Lay out the lamination for a three-phase servo motor's stator core, 105 mm long; 8,000 cores a year.

The core is held only by an aluminium housing, bore 170 H7, shrunk over it from 150 °C. It must not slip at 110 N m when both are at 100 °C; the aluminium then gains 0.16 mm on the steel.

Inside turns an eight-pole rotor, 106 in diameter over its band, at up to 3,000 rpm. Its poles are 41° wide and give about 0.85 T in the gap.

The winding has 36 coils in two layers, so 36 slots. Each slot takes 60 wires of 1.0 mm, put in through its mouth one after another, with paper 0.25 thick round them and a wedge 1.5 x 4.6 that closes the slot. The steel's loss turns to heat that only the housing carries off.

At 3,000 rpm eight poles give 200 Hz, so I take thin, low-loss steel: M270-35A, 0.35 mm. That makes 300 sheets a core, 2.4 million a year, which pays for a progressive die. The strip brings its own bonding varnish.

The bore is 108, a running gap of 1 mm. Teeth are 5 mm wide with parallel sides: each gathers 9.4 mm of gap at 0.85 T, so it runs at 1.6 T. The slots end at radius 74 and leave an 11 mm yoke at about 1.5 T.

Behind the wedge each slot has about 110 mm²; sixty wires are 47 mm² of copper, 43 percent, which can still be wound. The mouth is 2.4 wide, so the wires pass, and the wedge catches behind its lips.

The outside is 170.25, up to 0.12 more as the die wears. Even the loosest core is 0.21 tight cold and 0.05 tight at 100 °C.

The part in CadQuery (millimetres):

```python
"""Stator sheet."""

import math
import cadquery as cq

SHEET_T = 0.35
CORE_D, CORE_BORE = 170, 108
CORE_SHRINK = 0.25  # the housing goes on at 150 C; at 100 C it has gained 0.16 on the core, and the least fit still holds 600 N m
SLOTS = 36
SLOT_PITCH = 360 / SLOTS
TOOTH, SLOT_MOUTH, SLOT_ROUND = 5, 2.4, 0.8
WEDGE_R = 55.5
YOKE_R = 74


def lean(length, degrees):
    return length * math.tan(math.radians(degrees))


def slot_half(r):
    """Half the width of a slot between parallel teeth."""
    return lean(r, SLOT_PITCH / 2) - TOOTH / 2 / math.cos(math.radians(SLOT_PITCH / 2))


def both_sides(points):
    return [(x, -y) for x, y in points] + points[::-1]


SLOT_OUTLINE = both_sides([(CORE_BORE / 2 - 1, SLOT_MOUTH / 2), (WEDGE_R, SLOT_MOUTH / 2), (WEDGE_R, slot_half(WEDGE_R)), (YOKE_R, slot_half(YOKE_R))])

slot = (
    cq.Workplane("XY")
    .polyline(SLOT_OUTLINE)
    .close()
    .extrude(SHEET_T)
    .edges("|Z and >X")
    .fillet(SLOT_ROUND)
)

sheet = (
    cq.Workplane("XY")
    .circle((CORE_D + CORE_SHRINK) / 2)
    .circle(CORE_BORE / 2)
    .extrude(SHEET_T)
    .polarArray(0, 0, 360, SLOTS)
    .eachpoint(lambda loc: slot.val().moved(loc), combine="cut")
)

result = sheet
```
